This is the opening top of a weatherproof camera housing, 330 mm long. Heights are from the housing's underside, widths from its middle.

The lower half is a trough whose seam lies at 68 mm. Along its left edge runs a round hinge bead, Ø7 mm, centred 82 mm out and 66.5 mm up, on a 1.8 mm neck. Foam strips lie on the seam at ±71.5 mm and need a 1.2 mm gap. At each end, the lid closes down over an arched foam seal on the end cap.

Three wire latches on the right, 32, 167 and 302 mm from the front, pull down about 87 mm out. A sun hood with edges 83 mm out and its underside at 108.5 mm is fixed above at the same three stations and stays on when the lid opens. The camera reaches up to 87 mm.

The lid must stand open by itself. IP67; 200 a year.

Hinge, latch edge and roof all run the full length, so one 6063 extrusion can hold them all. It is sawn to 330 mm, tapped and powder-coated, with the threads and the hook's inside masked: coats of 0.08 mm on both hook and bead would leave only 0.09 mm of the hinge's 0.25 mm play.

The left edge is a hook, 2 mm thick with 0.25 mm of play, that slides onto the bead from the end. Its tip meets the bead's neck at 82°, past the lid's balance, so it stays open.

On the right, a lip 5 mm high stands 86.5 to 88.5 mm out. That is outside the hood's edge, so the latches' wires lift off with the hood in place.

The inner sides lean in by 8° toward the roof, so the lid comes straight off the arched seals instead of dragging along them. The sides are 2.5 mm thick at the seam and thicken upward; the roof is 2.5 mm thick and peaks at 103 mm.

A 9 mm rib on top takes the hood's three M3 screws. It gives enough depth for the threads to stay blind, so they can't leak.

The model, in CadQuery:

```python
"""Camera lid. x runs from the housing's middle, y up from its underside, and z forward from the lid's back end."""

from math import cos, radians, sin, tan
import cadquery as cq

PITCH = {3: 0.5, 4: 0.7, 5: 0.8, 6: 1, 8: 1.25, 12: 1.5, 16: 1.5, 20: 1.5}  # ISO coarse up to M8; fine, 1.5, above
GASKET_GAP = 1.2
CAMERA_FRONT = -155
BEZEL_T = 12
TROUGH_L = 330
TROUGH_Y = CAMERA_FRONT + BEZEL_T + GASKET_GAP
CAMERA_OUTLINE, CAMERA_H, CAMERA_CORNER = [(64, 11.5), (77.3, 88.5)], 103, 14
CAMERA_WALL = 2.5
SEAM_Z = 68
EAR_X = 82
EAR_H = 3
BEAD_R, BEAD_NECK, HOOK_PLAY, HOOK_T, LID_SWING = 3.5, 1.8, 0.25, 2, 82  # the lid hinges on a bead, and stands open past its balance
LID_TAPER = 8
LID_ROOM_R = 12
HOOD_H = 111
HOOD_RIB_W = 9
HOOD_SCREWS_Y = (-110, 25, 160)
HOOD_THREAD = 4.5


def tapped(d, depth):
    """A blind thread down from the origin along -y, drilled three pitches deeper."""
    core = d - PITCH[d]
    bottom = depth + 3 * PITCH[d]
    return (
        cq.Workplane("XY")
        .polyline([
            (0, 0), (d / 2, 0), (d / 2, -depth), (core / 2, -depth),
            (core / 2, -bottom), (0, -bottom - 0.3 * core),
        ])
        .close()
        .revolve(360, (0, 0, 0), (0, 1, 0))
    )


def strip(x, y):
    """A bar as long as the lid, between two values on each axis."""
    return (
        cq.Workplane("XY")
        .box(x[1] - x[0], y[1] - y[0], TROUGH_L, centered=False)
        .translate((x[0], y[0], 0))
    )


def crowned(half, height, radius):
    """A bar with straight sides under an arched top."""
    (x0, y0), (x1, y1) = half
    return (
        cq.Workplane("XY")
        .moveTo(-x0, y0)
        .lineTo(x0, y0)
        .lineTo(x1, y1)
        .threePointArc((0, height), (-x1, y1))
        .close()
        .extrude(TROUGH_L)
        .edges("|Z").edges(">Y")
        .fillet(radius)
    )


BEAD_Z, LID_Z = SEAM_Z - EAR_H / 2, SEAM_Z + GASKET_GAP
WALL_SLOPE = (CAMERA_OUTLINE[1][0] - CAMERA_OUTLINE[0][0]) / (CAMERA_OUTLINE[1][1] - CAMERA_OUTLINE[0][1])


def wall_x(z):
    return CAMERA_OUTLINE[0][0] + (z - CAMERA_OUTLINE[0][1]) * WALL_SLOPE


def along(y):
    """How far forward of the lid's back end a place lies; y is measured backward from a point 141.8 mm behind the lid's front."""
    return TROUGH_Y + TROUGH_L - y


HOOK_R = BEAD_R + HOOK_PLAY + HOOK_T
LIP_X, LIP_H = (86.5, 88.5), 5  # outside the hood's edge, so that the latches' bails lift off it


def lid_room():
    """The inside of the lid, which narrows upward so that it lifts straight off the arch seals."""
    side = lambda z: (wall_x(LID_Z) - CAMERA_WALL - (z - LID_Z) * tan(radians(LID_TAPER)), z)
    return crowned([side(LID_Z), side(CAMERA_OUTLINE[1][1])], CAMERA_H - CAMERA_WALL, LID_ROOM_R)


def lid_hook():
    """Wraps the bead; its tip meets the bead's neck when the lid is open."""
    neck, reach = BEAD_NECK / 2, 2 * HOOK_R
    swing = radians(LID_SWING)
    tip = [(x * cos(swing) - neck * sin(swing), -x * sin(swing) - neck * cos(swing)) for x in (reach, 0)]
    mouth = (
        cq.Workplane("XY")
        .polyline([(0, neck + HOOK_PLAY), (reach, neck + HOOK_PLAY), (reach, -reach), *tip])
        .close()
        .extrude(TROUGH_L)
    )
    return cq.Workplane("XY").circle(HOOK_R).extrude(TROUGH_L).cut(mouth).translate((-EAR_X, BEAD_Z, 0))


bead_room = cq.Workplane("XY", origin=(-EAR_X, BEAD_Z, 0)).circle(BEAD_R + HOOK_PLAY).extrude(TROUGH_L)

lid = (
    crowned([(wall_x(LID_Z), LID_Z), CAMERA_OUTLINE[1]], CAMERA_H, CAMERA_CORNER)
    .union(strip((-EAR_X, LIP_X[1]), (LID_Z, LID_Z + CAMERA_WALL)))
    .union(strip((-HOOD_RIB_W / 2, HOOD_RIB_W / 2), (CAMERA_H - 1, HOOD_H - CAMERA_WALL - 0.04)))
    .cut(lid_room())
    .union(strip(LIP_X, (LID_Z, LID_Z + LIP_H)))  # the latches hook behind this lip
    .union(lid_hook())
    .cut(bead_room)
)

for y in HOOD_SCREWS_Y:
    lid = lid.cut(tapped(3, HOOD_THREAD).translate((0, HOOD_H - CAMERA_WALL, along(y))))

result = lid
```
